A drone's cargo box hangs from two sliding runners. Eight of these hold box and runners apart, so 800 are needed a year.

Heights are from the outside of the box's roof.

- Roof: 3 mm polyethylene with a 4.5 mm hole. It must stay watertight and must not be crushed or pulled through as it creeps.
- Under the roof: the bolt's nut, on a stainless steel washer 16 mm across and 1 mm thick.
- Runner: acetal, underside at 15 mm, with a hole for an M4 bolt that passes through runner, hanger and roof.
- Rail: between 13 and 15 mm up, the hanger travels along a slot 9.4 mm wide.
- The rail's flared entry comes down to 7 mm above the roof on both sides of its slot.
- Pull: 25 N each, from a loaded box of 7.7 kg at 2.6 g.
- Outdoors, slid in and out daily.

The bolt carries the 25 N pull. The hanger's task is to keep 15 mm between roof and runner while the bolt is tight, without hurting the soft roof.

That gives a bush with a broad foot. The stem is 8 mm across, leaving 0.7 mm on each side in the rail's slot, and its 4.3 mm bore guides the M4 bolt closely. The foot is 20 mm across, so the clamping force spreads over about 300 mm² of the roof's upper face; the bare stem would give only about 34 mm². On the lower face the washer spreads the bolt's force over about 185 mm², and it's the washer, not the foot, that keeps the nut from being pulled through. The foot also covers a ring of roof wide enough for a bed of sealant round the hole. At 2 mm thick it passes 5 mm under the rail's entry.

I turn it from 6061 bar, which doesn't creep under the bolt as a plastic bush would. Drilling, both diameters and parting off take one chucking, which suits 800 a year.

The part in CadQuery (millimetres):

```python
"""Hanger."""

import cadquery as cq

BELLY_Z = 311
BOX_Z = (44, 285)
RAIL = (19.6, 13)
RAIL_LIP = 2
RUNNER_Z = BELLY_Z - RAIL[1] + RAIL_LIP
HANGER_HOLE = 4.3
HANGER_OUT = [(20, 0), (20, 2), (8, 2), (8, RUNNER_Z - BOX_Z[1])]
outside = HANGER_OUT
inside = [(HANGER_HOLE, 0), (HANGER_HOLE, HANGER_OUT[-1][1])]

body = (
    cq.Workplane("XZ")
    .polyline([(d / 2, z) for d, z in outside + inside[::-1]])
    .close()
    .revolve(360, (0, 0), (0, 1))
)

result = body
```
